Where a robot's arm tube enters a joint, a ring of sixteen screw heads and a step in diameter are left open to dust, spatter and fingers. A cover is wanted that a fitter can pull back by hand. Measured from the joint's end face, which is 117 mm across, a collar of 110 mm stands 12 mm high, with the flush screw heads at 6 mm. From 14 mm on there is only the plain tube of 93 mm. The cover carries no load, and it is slid on along the tube. 400 a year.

Silicone stands the heat of stray spatter better than common rubber, and it stretches enough to hold without a clip. The bore is about 108 mm over the 110 mm collar and 91 mm over the 93 mm tube. That is a stretch of some 2 %: firm, yet easy to roll back.

The band is 24 mm long. It covers the screws for the collar's full height, then slopes down to the tube, so no hard step is left for a hand or a cable to catch on. At the joint it is moulded 118 mm across and stretches to nearly 120 mm on the collar, so it stands some 1.3 mm proud of the barrel and hides the edge. The wall is 4.9 mm at the joint and thins to 2.5 mm at the neck, which makes the neck supple.

Compression moulding needs only a simple tool, which 400 pieces a year can carry.

The part in CadQuery (millimetres):

```python
"""Grey band."""

import cadquery as cq

SPIGOT = (110, 12)  # diameter, height; it stands inside the next housing's skirt
BARREL_D = 117
UPPER_TUBE_D = 93
BAND_HEIGHT = 24


def half_section(*corners):
    """The half section of a round piece from its corners (diameter, z)."""
    return cq.Workplane("XZ").polyline([(d / 2, z) for d, z in corners]).close()


def make_grey_band():
    (spigot, height), outside = SPIGOT, BARREL_D + 1
    return half_section((spigot - 1.8, 0), (outside, 0), (outside - 0.6, height + 1), (UPPER_TUBE_D + 3, BAND_HEIGHT), (UPPER_TUBE_D - 1.9, BAND_HEIGHT),
                        (UPPER_TUBE_D - 1.7, BAND_HEIGHT - 3), (spigot - 2.2, height + 0.5)).revolve(360, (0, 0, 0), (0, 1, 0))


result = make_grey_band()
```
